Under a spraying drone's canopy, four sealed electronic modules need one base that comes out with them. Datum: midway between two M4 threads in the top of a frame beam, at x = ±30 mm; y rearward, z up. The beam's flat top is 25 mm deep, centred on the datum, and wider than the base needs.

Modules, with flat undersides and no screw holes (centre x, y; width × length):
- flight controller: 0, −33.5; 48 × 74 mm, 90 g
- power module: −72, −60.5; 54 × 40 mm, 55 g
- data hub: 72, 4.5; 62 × 48 mm, 45 g
- receiver: −72, 4.5; 60 × 42 mm, 60 g

Further requirements:
- Cables rise behind the base, from y = 51.
- The flight controller senses motion, so the base must not flutter.
- Damp air, some chemical vapour.
- 500 a year, as light as possible.

All four modules stand at one height, so a flat plate carries them. It is 230 × 136 mm, laser-cut from 2 mm 5052-H32 and anodised against the damp. Its rear edge lies at y = 40.5, which keeps it about 10 mm from the cables.

Two 4.5 mm holes take the M4 screws. The beam supports the plate across its whole width, and the rest reaches forward by about 83 mm and back by 28.

The modules have no screw holes, so they are taped down. Tape needs only a rim: each module covers a window that leaves 10 mm of plate under its edges. Under the flight controller the window is shorter and sits further forward. That leaves metal between the two screws and just ahead of the beam, where the overhang bends the plate most.

The front quarter at positive x carries nothing and has a 70 × 54 mm opening. All the openings together save about 40 g of 166. Whether 2 mm is stiff enough for the motion sensors is to be tested in flight.

CAD program (build123d, mm):

```python
"""Deck. The origin is the middle of its underside, 27.5 mm ahead of the brief's datum; y points rearward and z up.
CROSS_Y, DECK_Y and the modules' y count from the aircraft's middle, 304.5 mm behind that datum."""

from build123d import *

CLEAR = {3: 3.4, 4: 4.5, 5: 5.5, 6: 6.6, 8: 9.0}
CROSS_Y = 292
CROSS_W = 25
CROSS_MID = CROSS_Y + CROSS_W / 2
DECK_SCREW_X = 30
DECK_Y, DECK, DECK_T = -332, (230, 136, 20), 2
MODULES = {"Flight controller": (0, -338, 48, 74, 18), "Power module": (-72, -365, 54, 40, 16), "CAN hub": (72, -300, 62, 48, 22), "Receiver": (-72, -300, 60, 42, 14)}

with BuildPart() as p:
    with BuildSketch():
        RectangleRounded(*DECK)
        with Locations(*[(s * DECK_SCREW_X, -CROSS_MID - DECK_Y) for s in (-1, 1)]):
            Circle(CLEAR[4] / 2, mode=Mode.SUBTRACT)
        with Locations((70, -31)):
            RectangleRounded(70, 54, 12, mode=Mode.SUBTRACT)
        for name, (x, y, w, l, h) in MODULES.items():  # each module is taped on the rim of a window
            with Locations((x, y - DECK_Y - 10 * (x == 0))):
                RectangleRounded(w - 20, l - 20 - 20 * (x == 0), 5, mode=Mode.SUBTRACT)
    extrude(amount=DECK_T)

result = p.part
```
